The output member of a small servo takes torque from a 14-tooth, module 0.3 pinion 8.85 mm away, turns 14/45 as fast and drives a horn with a 25-tooth, 5.9 mm spline and an M3 × 6 screw. Heights from its underside (mm): a 6 × 10 × 2.5 bearing sits within it from 0 to 2.5, held by its outer ring; the pinion spans 1.5 to 5.15; a neighbouring wheel of 5.45 tip radius turns on the pinion's axis from 5.15 to 7.25; a second bearing, 6 bore, lies from 8.8 to 11.3; and the horn needs a tip at 16.8. From below, a sensor shaft 2.5 across, with flats 1.5 apart from 2.0 to 4.6, must follow without play. Stall is 1.03 N m with 52 N sideways at the tip, the spline is open to room air and hands, and 30,000 are made a year; our finest hob is module 0.3.

Wheel, shaft and spline are one piece, because a joint between them would add play and take length. Hardened 420 stainless suits both the teeth and the exposed spline. Metal injection moulding forms the spline and the sensor slot. The 45 teeth are then hobbed at module 0.3, and the bearing seats are ground.

The hub is 11.4 mm across, inside the 12.3 mm root circle, so the hob runs out freely. It houses the lower bearing, which reaches 0.95 mm up into the wheel. A 6.5 mm stem leaves 0.15 mm to the neighbouring wheel and ends in a shoulder at 8.7, 0.1 mm below the upper bearing. The journal is a sliding fit, and the spline is smaller still, so the bearing passes over it.

The weakest shaft section is the 5.2 mm neck round the M3 thread: 1,030 N mm / 24.5 mm³ = 42 MPa in torsion.

Four ribs in the slot leave 1.44 mm for flats of 1.5 mm, which removes the play.

CAD program (CadQuery, mm):

```python
"""Output gear."""

import math
import cadquery as cq

FIT = 0.05
LEAD_IN = 0.25
OUTPUT_PITCH = 8.85
MESH_4 = dict(module=0.3, pinion=14, wheel=45, shift=0.7, centres=OUTPUT_PITCH, backlash=0.015, wheel_tip=6.84)
PRESSURE_ANGLE = math.radians(20)
ROOT_FILLET = 0.4  # modules, between flank and root
HUB_D, HUB_H, WHEEL_FACE = 11.4, 1.55, 3.3
POCKET_D, POCKET_DEPTH, STEM_D = 10.4, 1.0, 6.5
JOURNAL_Z, SLOT_TOP = 8.7, 4.9
SLOT_RIB_R, SLOT_RIB_PITCH, SLOT_BITE = 0.2, 1.3, 0.03  # four ribs bite into the flats of the potentiometer's shaft
NECK_Z, NECK_W, NECK_D, NECK_CHAMFER = 12.7, 0.8, 5.2, 0.15
OUTPUT_H = 16.8
SPLINE_TEETH, SPLINE_D, SPLINE_ROOT, SPLINE_LAND, SPLINE_CHAMFER = 25, 5.9, 5.3, 0.15, 0.5  # 25T servo horn spline
THREAD_D, THREAD_PITCH, COUNTERSINK = 3, 0.5, 3.7  # M3 horn screw
THREAD_DEPTH, DRILL_DEPTH = 6.0, 7.2
BEARING = (6, 10, 2.5)
RING, RELIEF = 0.4, 0.3
STEEL_PRESS = 0.01
RING_SLIP = 0.004
POT_SHAFT_D = 2.5
POT_FLATS = 1.5


def up(z):
    return cq.Workplane("XY", origin=(0, 0, z))


def turned(points):
    """The (radius, height) profile revolved about the gear's axis."""
    return cq.Workplane("XZ").polyline(points).close().revolve(360, (0, 0, 0), (0, 1, 0))


def around(tool, count, start=0):
    """Copies of the tool, evenly spaced about the gear's axis."""
    shape = tool.val()
    return cq.Workplane("XY").polarArray(0, start, 360, count).eachpoint(lambda loc: shape.moved(loc))


def involute(angle):
    return math.tan(angle) - angle


def toothed(height, module, teeth, root, shift, tip, thinning, start):
    """Involute teeth with round roots; the first tooth points to the angle start."""
    base = module * teeth / 2 * math.cos(PRESSURE_ANGLE)
    foot = root + module / 4
    gap = (math.pi / 2 - 2 * shift * math.tan(PRESSURE_ANGLE) + thinning / module) / teeth - involute(PRESSURE_ANGLE)

    # the root arc, and the fillet between it and the flank, which is radial below the base circle
    fillet_r = ROOT_FILLET * module
    sagitta = foot * math.cos(gap) - root
    root_r = (sagitta**2 + (foot * math.sin(gap)) ** 2) / (2 * sagitta)
    root_centre = cq.Vector(root + root_r, 0)
    flank_start = root_centre.x * math.cos(gap) - math.sqrt(
        (root_r - fillet_r) ** 2 - (root_centre.x * math.sin(gap) - fillet_r) ** 2)
    to_flank = cq.Vector(-math.sin(gap), math.cos(gap))
    fillet_centre = cq.Vector(math.cos(gap), math.sin(gap)) * flank_start - to_flank * fillet_r
    to_root = (fillet_centre - root_centre).normalized()
    root_end = fillet_centre + to_root * fillet_r
    fillet_mid = fillet_centre + (to_root + to_flank).normalized() * fillet_r

    flank = []
    for k in range(8):
        r = flank_start + (tip + module / 20 - flank_start) * (k / 7) ** 1.5
        angle = gap + involute(math.acos(min(1, base / r)))
        flank.append((r * math.cos(angle), r * math.sin(angle)))
    other = [(x, -y) for x, y in flank]
    space = (
        cq.Workplane("XY")
        .moveTo(root_end.x, -root_end.y)
        .threePointArc((root, 0), (root_end.x, root_end.y))
        .threePointArc((fillet_mid.x, fillet_mid.y), flank[0])
        .spline(flank[1:], includeCurrent=True)
        .lineTo(tip + module, 0)
        .lineTo(*other[-1])
        .spline(other[-2::-1], includeCurrent=True)
        .threePointArc((fillet_mid.x, -fillet_mid.y), (root_end.x, -root_end.y))
        .close()
        .extrude(height)
    )
    return cq.Workplane("XY").circle(tip).extrude(height).cut(around(space, teeth, start + 180 / teeth))


def wheel_shift(mesh):
    """The wheel takes the shift that the centre distance asks for."""
    teeth = mesh["pinion"] + mesh["wheel"]
    working = math.acos(mesh["module"] * teeth / 2 * math.cos(PRESSURE_ANGLE) / mesh["centres"])
    return (involute(working) - involute(PRESSURE_ANGLE)) * teeth / (2 * math.tan(PRESSURE_ANGLE)) - mesh["shift"]


def wheel(mesh, height, toward=180):
    """The wheel takes all the backlash; a gap points toward its pinion."""
    shift = wheel_shift(mesh)
    root = mesh["module"] * (mesh["wheel"] / 2 - 1.25 + shift)
    return toothed(height, mesh["module"], mesh["wheel"], root, shift, mesh["wheel_tip"], mesh["backlash"], toward + 180 / mesh["wheel"])


def flatted(z, d, flats, height):
    r, y = d / 2, flats / 2
    x = math.sqrt(r**2 - y**2)
    return (
        up(z)
        .moveTo(-x, -y)
        .lineTo(x, -y)
        .threePointArc((r, 0), (x, y))
        .lineTo(-x, y)
        .threePointArc((-r, 0), (-x, -y))
        .close()
        .extrude(height)
    )


wheel_top, spline_z = HUB_H + WHEEL_FACE, NECK_Z + NECK_W
pocket_z = wheel_top - POCKET_DEPTH
journal, (_, seat, seat_depth) = BEARING[0] - RING_SLIP, BEARING
slot_z = seat_depth + RELIEF
core = THREAD_D - THREAD_PITCH
groove = math.pi * SPLINE_D / SPLINE_TEETH - SPLINE_LAND

# hub and wheel, pocketed from above
gear = cq.Workplane("XY").circle(HUB_D / 2).extrude(HUB_H)
gear = gear.union(wheel(MESH_4, WHEEL_FACE).translate((0, 0, HUB_H)))
pocket_floor_r = POCKET_D / 2 - POCKET_DEPTH * math.tan(math.radians(10))
gear = gear.cut(turned([(0, pocket_z), (pocket_floor_r, pocket_z), (POCKET_D / 2, wheel_top), (0, wheel_top)]))

# stem, journal of the upper MR106 bearing, neck and spline
stem = turned([
    (0, pocket_z), (STEM_D / 2, pocket_z), (STEM_D / 2, JOURNAL_Z), (journal / 2, JOURNAL_Z),
    (journal / 2, NECK_Z - NECK_CHAMFER), (journal / 2 - NECK_CHAMFER, NECK_Z), (NECK_D / 2, NECK_Z), (NECK_D / 2, spline_z),
    (SPLINE_D / 2, spline_z), (SPLINE_D / 2, OUTPUT_H - SPLINE_CHAMFER), (SPLINE_D / 2 - SPLINE_CHAMFER, OUTPUT_H), (0, OUTPUT_H)])
gear = gear.union(stem)
gear = gear.edges("%CIRCLE").filter(lambda e: abs(e.Center().z - pocket_z) < 1e-3).fillet(0.4)
spline_groove = (
    up(spline_z)
    .polyline([
        (SPLINE_ROOT / 2, -0.04), (SPLINE_D / 2, -groove / 2), (SPLINE_D / 2 + 1, -groove / 2),
        (SPLINE_D / 2 + 1, groove / 2), (SPLINE_D / 2, groove / 2), (SPLINE_ROOT / 2, 0.04)])
    .close()
    .extrude(OUTPUT_H - spline_z)
)
gear = gear.cut(around(spline_groove, SPLINE_TEETH))

# horn thread
tip = DRILL_DEPTH + core / 2 / math.tan(math.radians(59))
depths = [(0, tip), (core / 2, DRILL_DEPTH), (core / 2, THREAD_DEPTH), (THREAD_D / 2, THREAD_DEPTH), (THREAD_D / 2, (COUNTERSINK - THREAD_D) / 2), (COUNTERSINK / 2, 0), (0, 0)]
gear = gear.cut(turned([(r, OUTPUT_H - depth) for r, depth in depths]))

# seat of the lower MR106 bearing and the ribbed slot that turns the potentiometer
seat_r = (seat - STEEL_PRESS) / 2
gear = gear.cut(turned([
    (0, 0), (seat_r + 0.2, 0), (seat_r, 0.2), (seat_r, seat_depth),
    (seat / 2 - RING, seat_depth), (seat / 2 - RING, slot_z), (0, slot_z)]))
gear = gear.cut(flatted(slot_z, POT_SHAFT_D + 0.2, POT_FLATS + 2 * FIT, SLOT_TOP - slot_z))
slot_mouth = cq.selectors.BoxSelector(
    (-POT_SHAFT_D, -POT_SHAFT_D, slot_z - 0.01), (POT_SHAFT_D, POT_SHAFT_D, slot_z + 0.01), boundingbox=True)
gear = gear.edges(slot_mouth).chamfer(LEAD_IN)
ribs = (
    up(SLOT_TOP)
    .rarray(SLOT_RIB_PITCH, POT_FLATS + 2 * (SLOT_RIB_R - SLOT_BITE), 2, 2)
    .circle(SLOT_RIB_R)
    .extrude(-(SLOT_TOP - slot_z - LEAD_IN - FIT))
)
gear = gear.union(ribs)

result = gear
```
